In the outer strut of a right knee brace, this part slides on a spring and carries the knee hinge at its top. Heights are from the barrel's floor, with the strut extended; x points to the other leg.
- Guide bush: 15 mm bore, from 18.5 to 33.5. Barrel bore below it: 16.7 mm.
- Stroke: 15 mm down, ending on a rubber ring 1.5 mm thick, 14 mm inside. The bush ends the up-stroke; the part must not escape.
- Spring: 12.8 mm outside, standing on the floor, upper end at 49; 38 to 200 N.
- Hinge pin: 4 × 13.8 mm at 56.8, 2.5 mm behind the axis, its +x end tilted up 4.5°.
- Rod: 4 mm tongue, centred at x 0.8, sliding to −2.2 over the stroke. It needs a stop 5 mm below the pin when straight, and one for its back, 0.5 mm from the pin's axis, at 135°.
- Cover: 8.5 mm radius free to 7 mm above the pin.
- Greased, damp; 10,000 a year.

The part is round apart from its fork, so it is turned from free-cutting steel 11SMnPb30. Fork and pin hole are then cut in one set-up on the mill, because both stand 4.5° askew and must agree. Nickel plating protects the sliding surface from damp.

The shank is 14.94 mm in the 15 mm bush. A foot collar, 16.3 mm across and 2 high, passes the barrel's bore but not the bush, and lands on the rubber ring at the bottom.

The spring has to end at 49, well above the bush. It therefore stands in a 13.3 mm cup, 32.5 mm deep, which guides it and leaves a 0.8 mm wall. At least 2.5 mm of floor stays under the fork.

The slot is 7.3 mm wide: 4 for the tongue, 3 for its slide and 0.3 play. Its floor stops the rod at straight, and a bevel at the back stops it at 135°. The pin is pressed into a 3.98 mm hole.

The model, in CadQuery:

```python
"""Right outer plunger."""

import math
import cadquery as cq

PIVOT = (2.5, -0.5)  # y and z of the pivots' line, midway between the struts; it is square to the rods and lies behind them
FLEXION = 135  # until the rod lies on the back of the fork's floor; from 110 on the straps and pads press together, as the leg does
STROKE = 15
STRUTS = {"inner": (74, 14), "outer": (-76, 2.5)}  # where the barrel's axis crosses z = 0, and its lean
KINK = 7  # height at which a rod's axis crosses its barrel's
ROLL = 2  # the thigh shell leans outward by this, with its windows and sockets, and lies so in its mould
BARREL_FLOOR = 60  # this, the plunger's foot and the spring's seat are measured down the barrel's axis from the strut's origin
BUFFER = (14, 1.5)  # O-ring that ends the stroke, tight in the bore and down on its floor: bore, cord
PLUNGER_D = 14.94  # it runs greased in the guide bush; the air under it leaks past, and adds 10 N at most
PLUNGER_BORE = 13.3
COLLAR = (16.3, 2)  # it lands on the guide bush and on the buffer: diameter, height
PLUNGER_FOOT = BARREL_FLOOR - BUFFER[1] - STROKE
SPRING_SEAT = 11
FORK_TOP = 5  # above the pivot
FORK_EDGE_R = {"inner": 3.5, "outer": 4.5}  # the inner head is fuller, to keep metal round the pin beside its wide tongue
FORK_FLOOR = 5  # below the pivot
FORK_PLAY = 0.3  # the fork is packed with lithium grease
PIVOT_HOLE = 3.98  # 3.97 with its nickel
EDGE_BREAK = 0.3
SKEW = {name: lean + ROLL for name, (_, lean) in STRUTS.items()}  # of a plunger to its rod
TRAVEL = STROKE * math.cos(math.radians(SKEW["inner"]))
FLOAT = {"inner": 0, "outer": round(TRAVEL * (math.tan(math.radians(SKEW["inner"])) - math.tan(math.radians(SKEW["outer"]))), 1)}
ROD_D = 6
TONGUES = {"inner": (ROD_D, 8), "outer": (4, 8.5)}


def strut(name):
    """A strut's frame: z up its barrel's axis, the origin 60 above the barrel's floor."""
    x, lean = STRUTS[name]
    return cq.Plane(cq.Location((x, 0, 0), (0, lean, 0)))


def rod_place(name):
    """A thigh socket's frame: z up its rod, the origin in the kink."""
    x, lean = STRUTS[name]
    return cq.Plane(cq.Location((x + KINK * math.tan(math.radians(lean)), 0, KINK), (0, -ROLL, 0)))


PIVOT_LINE = cq.Vector(math.cos(math.radians(ROLL)), 0, math.sin(math.radians(ROLL)))


def on_pivot_line(frame):
    """Where a frame's z axis comes abreast of the pivots' line."""
    up = cq.Vector(-math.sin(math.radians(ROLL)), 0, math.cos(math.radians(ROLL)))
    way = frame.zDir
    return frame.origin + way * ((cq.Vector(0, *PIVOT) - frame.origin).dot(up) / way.dot(up))


def pivot_height(name):
    """Above a plunger's foot."""
    foot = strut(name).toWorldCoords((0, 0, -PLUNGER_FOOT))
    return (on_pivot_line(strut(name)) - foot).Length


def fork_place(name):
    """The middle of a pivot pin in its right plunger; x runs along the pin."""
    return cq.Location((0, PIVOT[0], pivot_height(name)), (0, -SKEW[name], 0))


def fork_slot(name):
    """Its two flanks, along the pin."""
    eye = (on_pivot_line(rod_place(name)) - on_pivot_line(strut(name))).dot(PIVOT_LINE)
    half = (TONGUES[name][0] + FORK_PLAY) / 2
    return round(eye - half - FLOAT[name], 2), round(eye + half, 2)


def plunger(name):
    """A cup for the spring, with a fork that is square to the pivots' line. Its foot lies on z = 0."""
    near, far = fork_slot(name)
    place = fork_place(name)

    slot = cq.Workplane(cq.Plane(place * cq.Location((near, 0, -FORK_FLOOR)))).box(
        far - near, 2 * PLUNGER_D, PLUNGER_D, centered=(False, True, False)
    )
    # the bevel that the rod lies on at full bend
    bevel_place = place * cq.Location((0, 0, 0), (-FLEXION, 0, 0)) * cq.Location((near, -ROD_D / 2 - PIVOT[0], 0))
    bevel = cq.Workplane(cq.Plane(bevel_place)).box(far - near, ROD_D, PLUNGER_D, centered=False)
    pin = (
        cq.Workplane(cq.Plane(place * cq.Location((0, 0, 0), (0, 90, 0))))
        .circle(PIVOT_HOLE / 2)
        .extrude(PLUNGER_D, both=True)
    )

    return (
        cq.Workplane("XY")
        .circle(PLUNGER_D / 2)
        .extrude(pivot_height(name) + FORK_TOP)
        .faces(">Z")
        .edges()
        .fillet(FORK_EDGE_R[name])
        .union(cq.Workplane("XY").circle(COLLAR[0] / 2).extrude(COLLAR[1]))
        .cut(cq.Workplane("XY").circle(PLUNGER_BORE / 2).extrude(PLUNGER_FOOT - SPRING_SEAT))
        .faces("<Z")
        .edges()
        .chamfer(EDGE_BREAK)
        .cut(slot)
        .cut(bevel)
        .cut(pin)
    )


result = plunger("outer")
```
